We need a plate that does two jobs at the inner end of a damper's rod guide: it keeps a rod seal in its pocket, and it takes the blow when the rod reaches full extension.

The plate lies in an 18.2 mm recess, on a flat aluminium shoulder that starts at 14.9 mm diameter. The recess will be cut to the plate's thickness, up to 4 mm, and its rim is then folded over to a 16.6 mm opening. An 8 mm rod slides through the middle. The seal fills the space between the rod and 14 mm. A hard ring, 8.3 mm inside and 16 mm outside, strikes the free face with 3,600 N. All of it runs in mineral oil, which must still reach the seal. Yearly need: 100,000.

The ring pushes at a mean radius of about 6.3 mm and the shoulder carries at about 8.2 mm, so the plate bends like a dish. Across a diameter the moment is 3,600 × 1.9 / π, about 2,180 N·mm. On a section 9.6 mm wide and 3 mm thick that is 151 MPa, comfortable for S355. At 2 mm it would be 340 MPa on average and more at the bore, which is yield.

So it is a plain washer, 18 mm across and 3 mm thick, blanked from S355 sheet and tumbled to clear the burrs. The rim is 4.8 mm wide, more than the thickness, as the die wants. The 8.4 mm bore clears the rod by 0.2 mm all round: oil gets through to the seal's lips, and the seal can't get out.

CAD program (OpenSCAD, mm):

```openscad
// Support plate.

$fn = 96;

PLATE_D = 18;
PLATE_BORE = 8.4;
PLATE_T = 3;

eps = 0.01;

difference() {
    cylinder(d = PLATE_D, h = PLATE_T);
    translate([0, 0, -eps])
        cylinder(d = PLATE_BORE, h = PLATE_T + 2 * eps);
}
```
